- Four of these hang a circuit board inside the control box of a ward machine.
- The box's top is a vacuum-formed ABS sheet, 3 mm thick. Its outer face is in view and must stay unmarked.
- The board is 1.6 mm thick and has 3.2 mm holes at the corners of a 120 x 80 mm rectangle. Its upper side must lie 10 mm below the sheet.
- Plugs are pushed on and pulled off from below, with about 50 N at a time. The board may be changed a few times in its life.
- The box is dry inside. 400 a year.

No screw may show on top, so the boss is cemented to the sheet. ABS on ABS takes solvent cement, which makes the joint as good as one piece.

The foot is 15.8 mm across. It gives about 190 mm² of joint, so even 50 N on one boss is under 0.3 MPa. The foot is 2 mm thick, then a cone narrows to 7 mm at the board. The cone stiffens the boss against a plug pulled askew, and the small end keeps clear of the tracks round the board's hole.

A 2.3 mm hole runs through the 10 mm height, for a 2.9 x 9.5 tapping screw. Through the board, the screw bites 7.9 mm and ends 2 mm short of the sheet, so it cannot mark it.

400 a year do not pay for a mould. Each is turned and drilled from rod and parted off.

CAD program (CadQuery, mm):

```python
"""Board boss. Cemented under the box's top, through a template.

Drawn upside down: the foot's cemented face is at z = -10, and the board lies on the end at z = 0.
"""

import cadquery as cq

BOX_SCREW_PILOT = 2.3
BOSS_D = 15.8
BOSS_H = 10

BOSS_PROFILE = [(BOX_SCREW_PILOT / 2, -BOSS_H), (BOSS_D / 2, -BOSS_H), (BOSS_D / 2, 2 - BOSS_H), (3.5, -2), (3.5, 0), (BOX_SCREW_PILOT / 2, 0)]

boss = cq.Workplane("XZ").polyline(BOSS_PROFILE).close().revolve(360, (0, 0, 0), (0, 1, 0))

result = boss
```
